Two hydraulic cylinders lift a boom by one common pin. Measure sideways from the boom's middle.

- The boom's two side plates stand from 91 to 103 mm out, with 25.5 mm holes.
- The cylinders' eyes lie inside them, centred 75 mm out. They are 30 mm wide, with 25.2 mm bores.
- Inside each eye a standard adjusting ring, 25 mm bore, is fixed on the pin and keeps the eye in place.
- Each cylinder pulls with up to 15 kN and pushes with up to 24 kN.
- The eyes turn on the pin through the boom's travel.
- The pin goes in from the left and comes out again with hand tools.
- Up to 20 mm is free outside each plate.
- Mud and water. 200 a year.

Each cylinder pushes 22 mm inside the middle of its plate, so the pin bends more than it shears: 24 kN x 22 mm = 528 N m. On a 24.95 mm shank that is about 346 MPa. Mild steel would yield; toughened 42CrMo4 has roughly twice that strength.

The shank is turned to 24.95 mm, so it slips through the eyes and the 25 mm rings by hand. A head 34 mm across and 6 mm thick stops it at the left plate. On the right a standard 25 mm circlip holds it, in a groove 23.9 mm in diameter and 1.3 mm wide. The groove begins 0.8 mm outside the plate, so the clip goes on without force. It also lies outside the loaded length, where it can't start a crack.

The end is chamfered to find its way through six bores. Overall length is 219 mm, of which about 7 mm stand beyond the right plate, groove included.

CAD program (OpenSCAD, mm):

```openscad
// Rod pin.

$fn = 96;

// DIN 471 circlip for a 25 mm pin
groove = 23.9;
clip = 1.2;  // thickness

cylinder_pin = 25;
boom_y = 91;
boom_t = 12;
pin_end_play = 0.8;

boom_out = boom_y + boom_t;

// Half the section of a round piece through [diameter, z], revolved about z.
module turned(steps) {
    rotate_extrude()
        polygon([for (s = steps) [s[0] / 2, s[1]]]);
}

// A headed pin with a DIN 471 groove; the head bears on z = 0.
module pin(diameter, grip) {
    shank = diameter - 0.05;
    start = -grip - pin_end_play;
    turned([
        [0, 6], [diameter + 7, 6], [diameter + 9, 5], [diameter + 9, 0],
        [shank, 0], [shank, start],
        [groove, start], [groove, start - clip - 0.1], [shank, start - clip - 0.1],
        [shank, start - 5], [shank - 2, start - 6], [0, start - 6]
    ]);
}

pin(cylinder_pin, 2 * boom_out);
```
